- Purpose: cover the left hip joint's outer flange and the cable crossing it, on an exoskeleton that passes through doorways.
- Datum: the hip axis at the flange's outer face.
- Flange: 13 mm thick, 45 mm front radius, 45 mm above and below the axis, ending 88 mm behind it. A 118 mm disc round the axis has its outer face 5 mm inboard.
- Behind the flange, 20 to 45 mm below the axis, the bracket that carries it runs on rearward. Its outer edge is level with the flange's inner face as far as 100 mm behind the axis.
- M3 threads, 8 mm deep: 59 mm behind the axis and 33 mm above and below it; 79 mm behind on the axis.
- A cable bundle 8 mm deep leaves the flange 60 mm behind and 18 mm below the axis, and enters a hole on the axis.
- The thigh swings past inboard. Leave finger room at the lower rim, 15 to 50 mm behind the axis.
- Knocks from door frames; wiped with disinfectant.
- 50 a year.

At 50 a year a mould would not pay, so the cover is sintered from PA12 powder and dyed. That also allows the undercut rims without tooling. Walls are 2.5 mm.

The shape is a shallow dome of 50 mm radius, extended to 92 mm behind the axis, so it clears the flange all round. Its crown stands 13.5 mm outside the flange. That leaves 11 mm inside for the 8 mm cable bundle and keeps the machine narrow. The edges are rounded to slide off a door frame.

At the 118 mm disc the rim is cut back to leave 0.5 mm over its face and 1.5 mm round its edge. Behind the disc it reaches down over the flange's edge. The lower rim has an 8 mm deep scallop where a finger could meet the thigh.

Three 10 mm posts stand on the flange. The screw heads are sunk in them, on 3 mm of nylon. The rear post is 10.5 mm high and the other two are 9.5 mm, so that all three run into the sloping roof all round. At 8.5 mm they would fall short of it: the rear one would meet it on only 10 of its 45 mm², with a gap of up to 1.6 mm beside that, and a knock could break it off.

The model, in FreeCAD:

```python
"""Hip cover left. x points forward, y down and z outward from the hip axis; z = 0 lies 12.5 mm inboard of the flange's outer face. The cover stands on the flange; its upper rim steps out by 4 mm from 84 to 20 mm behind the axis, and its lower rim is scalloped for a finger."""

import math
import FreeCAD as App
import Part
from FreeCAD import Vector

FLEXION_FACE = 338
CLEARANCE = {3: 3.4, 4: 4.5, 5: 5.5, 6: 6.6, 8: 9, 10: 11}
COUNTERBORE = {3: 6.5, 4: 8.5, 5: 9.5, 6: 11.5, 8: 14.5}
PRINT_WALL = 2.5
BARREL_R = 118 / 2
FLEXION_FLANGE = 8
BRACKET_OUTER = 351
BRACKET_REAR = -88
HIP_COVER_SCREWS = [(-59, 33), (-79, 0), (-59, -33)]
HIP_COVER_R, HIP_COVER_REAR, HIP_COVER_H = 50, -92, 26
UNIT = {"x": Vector(1, 0, 0), "y": Vector(0, 1, 0)}


def spot(axis, point, level):
    """A point of a sketch that lies square to the axis: (y, z) across x, (x, z) across y."""
    a, b = point[:2]
    return Vector(level, a, b) if axis == "x" else Vector(a, level, b)


def outline(axis, corners, level):
    """A face through corners (a, b) or (a, b, radius)."""
    points, ends = [spot(axis, c, level) for c in corners], []
    for k, corner in enumerate(corners):
        here, radius = points[k], corner[2] if len(corner) > 2 else 0
        if not radius:
            ends.append((here,))
            continue
        back = (points[k - 1] - here).normalize()
        ahead = (points[(k + 1) % len(points)] - here).normalize()
        half = back.getAngle(ahead) / 2
        reach = radius / math.tan(half)
        middle = (back + ahead).normalize() * (radius / math.sin(half) - radius)
        ends.append((here + back * reach, here + middle, here + ahead * reach))
    edges = []
    for this, following in zip(ends, ends[1:] + ends[:1]):
        if len(this) == 3:
            edges.append(Part.Arc(*this).toShape())
        if (following[0] - this[-1]).Length > 1e-5:
            edges.append(Part.LineSegment(this[-1], following[0]).toShape())
    return Part.Face(Part.Wire(edges))


def prism(axis, corners, lo, hi):
    return outline(axis, corners, lo).extrude(UNIT[axis] * (hi - lo))


def disc(centre, d, lo, hi):
    return Part.makeCylinder(d / 2, hi - lo, Vector(centre[0], centre[1], lo))


def hip_dome(wall):
    radius, height = HIP_COVER_R - wall, HIP_COVER_H - wall
    half = [(0, -wall), (radius, -wall), (radius, height - 5, 9 - wall), (16, height, 150), (0, height)]
    front = Part.makeSolid(outline("x", half, 0).revolve(Vector(0, 0, 0), Vector(0, 0, 1), -180))
    rear = prism("x", [*half[1:-1], *[(-p[0], *p[1:]) for p in half[-2:0:-1]]], HIP_COVER_REAR + wall, 0)
    side = prism("y", [(HIP_COVER_REAR + wall, -5), (60, -5), (60, height + 3), (-55, height + 3, 60), (HIP_COVER_REAR + wall, height - 4, 7 - wall)], -60, 60)
    return front.fuse(rear).removeSplitter().common(side).removeSplitter()


plate = BRACKET_OUTER - FLEXION_FACE - 0.5

cover = hip_dome(0)
rim = prism("x", [(1 - HIP_COVER_R, 0), (-4 - HIP_COVER_R, 0), (-4 - HIP_COVER_R, 7, 3), (1 - HIP_COVER_R, plate)], BRACKET_REAR + 4, -20)
cover = cover.fuse(rim).removeSplitter()
cover = cover.cut(hip_dome(PRINT_WALL))
cover = cover.cut(prism("y", [(-54, -1), (-46, 8, 6), (-21, 8, 6), (-13, -1)], HIP_COVER_R - 5, HIP_COVER_R + 1))
cover = cover.cut(disc((0, 0), 2 * BARREL_R + 3, -PRINT_WALL, FLEXION_FLANGE))

posts = []
for centres, height in ((HIP_COVER_SCREWS[::2], 9.5), (HIP_COVER_SCREWS[1:2], 10.5)):  # each post runs into the sloping roof all round
    posts += [disc(c, 10, plate, plate + height) for c in centres]
cover = cover.multiFuse(posts).removeSplitter()

for y in (18, -52):
    cover = cover.cut(Part.makeBox(5, 34, 1.5, Vector(HIP_COVER_REAR - 1, y, -1)))

for c in HIP_COVER_SCREWS:
    cover = cover.cut(disc(c, CLEARANCE[3], plate, HIP_COVER_H))
    cover = cover.cut(disc(c, COUNTERBORE[3], plate + 3, HIP_COVER_H))

result = cover.removeSplitter()
Part.show(result)
```
